A sealed servo opens and shuts an underwater claw. This part takes its torque through one cheek of the claw to a crank, and on to a support in the other cheek. Distances run outward from the outer face of the servo's horn.

- Horn: disc 20 mm in diameter, 2.5 thick, with four 3.2 mm holes on a 14 mm circle.
- The servo's own shaft has an M3 thread on the axis.
- First cheek: 5.1 to 9.1 mm, with a 10 mm hole.
- Crank: 9.4 to 14.4 mm. Its hole is 9 mm in diameter, with two flats 6.5 apart and radii of 0.8 mm in the four corners between.
- Second cheek: a plain bush of 6 mm bore from 14.7 to 18.7 mm.
- Torque: 0.8 N m held, 2.5 N m for half a second. The crank swings 62°.
- Wet, chlorinated surroundings; two pieces a year.

The shaft runs wet in a plastic bush, so it is stainless 316, turned in steps from bar and then milled with two flats.

A 23 mm flange carries four M3 threads for the horn's screws. At 2.5 N m each takes about 90 N. A recess 1 mm deep and 20.05 wide centres the flange on the horn, so the screws needn't locate it.

The 8.8 mm body passes the first cheek freely and fills the crank's hole. Flats 6.45 apart drive the crank: at the peak torque they press with about 49 MPa on average over its 5 mm thickness. The end beyond them is narrower, so the cutter runs out freely. Left sharp, the four long edges of the flats would foul the radii in the crank's hole by about 0.006 mm, so they are broken by 0.2 mm, and clear the radii by about 0.025 mm.

The end is 5.95 mm in diameter and turns in the bush, which stops the crank's load from bending the servo's shaft. A 3.2 mm bore lets one long M3 screw draw the shaft and horn onto the servo.

The part in FreeCAD (millimetres):

```python
"""Crank shaft. Its flange is screwed on the servo's horn, its flats drive the crank, and its end runs in the outer cheek's bush."""

import math
import FreeCAD as App
import Part
from FreeCAD import Vector

RUN = 0.05  # off a shaft that turns
LEAD_IN = 0.3
LINK_T = 5
CLAW_GAP = 5.6
PORT_CHEEK_T = 4
SERVO_UP = 7.5
SERVO_BOSS = (13, 1.6)
SERVO_SPLINE = (5.9, 25, 3.8)
SERVO_SPACER = 19
HORN = (20, 2.5)
HORN_PCD = 14
CRANK_FLANGE_D, CRANK_SOCKET, CRANK_FLATS, CRANK_BUSH = 23, 9, 6.5, (6, 8, 4, 12, 1)  # CRANK_FLATS: across the two
FLAT_BREAK = 0.2  # off the long edges of the flats, which so clear the radii in the crank's hole
Z = Vector(0, 0, 1)


def polar(r, angle):
    return r * math.cos(math.radians(angle)), r * math.sin(math.radians(angle))


def revolved(points):
    """Revolves a half section (r, z) about z."""
    line = [Vector(r, 0, z) for r, z in points]
    return Part.Face(Part.makePolygon(line + line[:1])).revolve(Vector(0, 0, 0), Z, 360)


SPLINE_TOP = SERVO_UP + SERVO_BOSS[1] + SERVO_SPLINE[2]  # these heights are from the servo's ears
HORN_TOP, CRANK_Z = SPLINE_TOP + 1, SERVO_SPACER + PORT_CHEEK_T + (CLAW_GAP - LINK_T) / 2
FLANGE_TOP, CRANK_SHAFT_END = SERVO_SPACER - 0.6, SERVO_SPACER + PORT_CHEEK_T + CLAW_GAP + CRANK_BUSH[2] + 0.2
HORN_SCREWS = [polar(HORN_PCD / 2, a) for a in range(0, 360, 90)]
FLANGE_R = CRANK_FLANGE_D / 2
SOCKET_R = (CRANK_SOCKET - 0.2) / 2
BUSH_R = (CRANK_BUSH[0] - RUN) / 2
HORN_R = (HORN[0] + RUN) / 2
BORE_R = 3.2 / 2
BREAK_LEAN = math.acos((CRANK_FLATS - RUN) / (CRANK_SOCKET - 0.2)) / 2  # a broken edge leans halfway from the flat to the round
BREAK_R = SOCKET_R * math.cos(BREAK_LEAN) - FLAT_BREAK * math.sin(BREAK_LEAN)  # and lies so far from the axis

shaft = revolved([
    # outside, from the horn up
    (FLANGE_R - LEAD_IN, SPLINE_TOP),
    (FLANGE_R, SPLINE_TOP + LEAD_IN),
    (FLANGE_R, FLANGE_TOP - LEAD_IN),
    (FLANGE_R - LEAD_IN, FLANGE_TOP),
    (SOCKET_R, FLANGE_TOP),
    (SOCKET_R, CRANK_Z + LINK_T - LEAD_IN),
    (SOCKET_R - LEAD_IN, CRANK_Z + LINK_T),
    (BUSH_R, CRANK_Z + LINK_T),
    (BUSH_R, CRANK_SHAFT_END - LEAD_IN),
    (BUSH_R - LEAD_IN, CRANK_SHAFT_END),
    # inside, back down
    (BORE_R + LEAD_IN, CRANK_SHAFT_END),
    (BORE_R, CRANK_SHAFT_END - LEAD_IN),
    (BORE_R, HORN_TOP + LEAD_IN),
    (BORE_R + LEAD_IN, HORN_TOP),
    (HORN_R, HORN_TOP),
    (HORN_R, SPLINE_TOP + LEAD_IN),
    (HORN_R + LEAD_IN, SPLINE_TOP),
])

lean = math.degrees(BREAK_LEAN)
for side in (0, 180):
    # the flat, then its two long edges
    for angle, r in ((0, (CRANK_FLATS - RUN) / 2), (-lean, BREAK_R), (lean, BREAK_R)):
        block = Part.makeBox(2 * CRANK_SOCKET, CRANK_SOCKET - r, CRANK_SHAFT_END - CRANK_Z, Vector(-CRANK_SOCKET, r, CRANK_Z))
        block.rotate(Vector(0, 0, 0), Z, side + angle)
        shaft = shaft.cut(block)

# M3 threads, through the flange
for x, y in HORN_SCREWS:
    shaft = shaft.cut(Part.makeCylinder(3 / 2, FLANGE_TOP - HORN_TOP + 2, Vector(x, y, HORN_TOP - 1)))

result = shaft.removeSplitter()
Part.show(result)
```
